A rover wheel is made of two thin sheet dishes that meet at the rim. At the hub they must stand 8 mm apart, within 0.5, because that spread braces the wheel sideways. This part keeps them apart.

From the wheel's axis: both dishes are flat out to a diameter of 60 mm, of 0.91 mm aluminium. Five M4 screws on a 45 mm circle clamp the stack to the hub and pass through this part. The hub's nose, 25 mm in diameter, also passes through the middle.

The wheel sees 7.5 N m of torque at peak and a bump of 260 N. The space between the dishes is closed. Volume is eight a year, and every gram turns with the wheel.

The part works in compression under five screws, so a plain flat ring is enough. Plate of 7.94 mm in 6061-T6 meets the spread as bought, with no facing. The ring is laser cut, and its five 4.5 mm holes are drilled in a jig so that they run square through the thickness.

The outside is 56 mm. That stays 2 mm inside the edge of the dishes' flat, so the ring never bears on the start of the cone. The bore is 36 mm, far wider than the hub's nose needs. It leaves 2.25 mm of metal inside the screw holes and drops the weight further in, where nothing clamps. Outside the holes 3.25 mm remain.

The screws locate the ring, so the bore needs no fit. At peak torque each screw position passes 7.5 / 0.0225 / 5 = 67 N, which is small for an M4 joint.

The model, in CadQuery:

```python
"""Dish spacer."""

import cadquery as cq

CLEAR = {3: 3.4, 4: 4.5, 5: 5.5, 6: 6.6}  # clearance holes
DISH_SPREAD, DISH_SPACER_BORE = 7.94, 36  # the dishes meet at the rim and stand apart at the hub, which braces the wheel sideways
HUB_PCD = 45
HUB_SCREWS = 5
RING_D = 56

spacer = (
    cq.Workplane("XY")
    .circle(RING_D / 2)
    .circle(DISH_SPACER_BORE / 2)
    .extrude(DISH_SPREAD)
    .faces(">Z")
    .workplane(origin=(0, 0, DISH_SPREAD))
    .polarArray(HUB_PCD / 2, 0, 360, HUB_SCREWS)
    .hole(CLEAR[4])
)

result = spacer
```
